- Backbone of a floor scrubber's squeegee: it holds a front and a rear rubber blade, each 3 mm thick and 80 mm high, and roofs the suction channel between them. A stainless strap, 30 mm high and 2 mm thick, lies outside each blade and spreads the clamping force.
- It hangs under a flat, curved steel yoke. On the yoke's 540 mm radius, measured from straight back:
  - M8 hand knobs at ±13° and ±46°, reaching 14 and 22 mm below the yoke;
  - M10 nuts, 16 mm across flats and 8.4 mm high, under the yoke at ±53°;
  - a suction spigot of 32 mm bore at 0°.
- The rear blade must reach at least 440 mm each side of centre, and both must change without special tools.
- Load: blade drag, spread along the length. The squeegee is lifted off by hand for rinsing.
- Always wet with detergent and grit. Yearly need: 300.

The yoke's holes lie on an arc, and the blades need continuous backing along it. A square bar rolled to that arc gives both in one piece. I use 6061-T6, anodised: about 4.3 kg, where steel would weigh 13 and still need protection from the detergent.

The section is 40 x 40 mm. The 32 mm suction bore then keeps 4 mm of wall on each side, and the 80 mm blades leave a channel 40 mm deep beneath the bar. An arc of ±55° puts the outer ends 459 mm from centre.

Six 6.6 mm holes run radially through the bar, 20° apart, for M6 bolts that clamp both blades at once. Four blind M8 threads, 24 mm deep, take the knobs. Two pockets, 22 mm wide and 10 deep, swallow the M10 nuts, so the yoke lies flat. All holes are drilled in a jig after rolling.

CAD program (build123d, mm):

```python
"""Squeegee bar. The origin is the arc's centre, at the bar's mid-height; y points straight back, and the yoke lies on top, at z = 20."""

from build123d import *

ARC_R = 540
ARC_HALF = 55
BAR = 40
STRAP_ANGLES, KNOB_ANGLES, ROLLER_ANGLE = range(-50, 51, 20), (-46, -13, 13, 46), 53  # degrees from straight back; the last is for the M10 nuts
STRAP_HOLE = 6.6
SUCTION_BORE = 32
FAR = 2000
X, Y, Z = Vector(1, 0, 0), Vector(0, 1, 0), Vector(0, 0, 1)
SIDES = (-1, 1)


def facing(origin, normal):
    """A plane whose x runs level."""
    level = Z.cross(Vector(normal).normalized())
    return Plane(origin, x_dir=level if level.length > 1e-6 else X, z_dir=normal)


def aim(origin, normal=Z):
    return facing(origin, normal).location


def outline_of(points, radius=0):
    """A sketch from its corners, rounded."""
    turn = sum(a[0] * b[1] - b[0] * a[1] for a, b in zip(points, [*points[1:], points[0]]))
    with BuildSketch() as sketch:
        Polygon(*(points if turn > 0 else points[::-1]), align=None)
        if radius:
            fillet(sketch.vertices(), radius)
    return sketch.sketch


def holes(d, points):
    with BuildSketch() as sketch:
        with Locations(*points):
            Circle(d / 2)
    return sketch.sketch


def rod(d, start, way, length):
    return Solid.make_cylinder(d / 2, length, facing(start, way))


def bores(d, points, z0=-FAR, z1=FAR):
    return [rod(d, (*p, z0), Z, z1 - z0) for p in points]


def turned(profile):
    """A round piece from its (radius, z) corners."""
    with BuildPart() as part:
        with BuildSketch(Plane.XZ):
            add(outline_of(profile))
        revolve(axis=Axis.Z)
    return part.part


def blind_hole(drill, depth, thread=0, tapped=0):
    """The cutter of a drilled hole up the z axis, to the drill's point, with its tapped length."""
    mouth = [(thread / 2, -1), (thread / 2, tapped), (drill / 2, tapped)] if thread else [(drill / 2, -1)]
    return turned([(0, -1), *mouth, (drill / 2, depth - 0.3 * drill), (0, depth)])


def radial(angle):
    return Y.rotate(Axis.Z, -angle)


def arc_band(inner, thickness, z0, z1, hole):
    """A band bent round the squeegee's centre, with this hole for each strap bolt."""
    with BuildPart() as band:
        with BuildSketch(Plane((0, 0, 0), x_dir=radial(ARC_HALF), z_dir=radial(ARC_HALF).cross(Z))):
            add(outline_of([(inner, z0), (inner + thickness, z0), (inner + thickness, z1), (inner, z1)]))
        revolve(axis=Axis.Z, revolution_arc=2 * ARC_HALF)
        for a in STRAP_ANGLES:
            extrude(aim(radial(a) * (inner - 2), radial(a)) * hole, amount=thickness + 4, mode=Mode.SUBTRACT)
    return band.part


BAR_IN = ARC_R - BAR / 2
BAR_TAPS = [(8, 6.8, 24, 30, radial(a) * ARC_R + Z * BAR / 2, -Z) for a in KNOB_ANGLES]  # thread, drill, their depths, mouth, way
BOLT_HOLE = holes(STRAP_HOLE, [(0, 0)])
BAR_POCKETS = [radial(s * ROLLER_ANGLE) * ARC_R + Z * BAR / 2 for s in SIDES]  # clear the M10 nuts under the yoke
BAR_POCKET = (22, 10)

with BuildPart() as bar:
    add(arc_band(BAR_IN, BAR, -BAR / 2, BAR / 2, BOLT_HOLE))
    add(bores(SUCTION_BORE, [(0, ARC_R)]), mode=Mode.SUBTRACT)
    add([rod(BAR_POCKET[0], at, -Z, BAR_POCKET[1]) for at in BAR_POCKETS], mode=Mode.SUBTRACT)
    add([aim(at, way) * blind_hole(drill, drilled, d, depth) for d, drill, depth, drilled, at, way in BAR_TAPS], mode=Mode.SUBTRACT)

result = bar.part
```
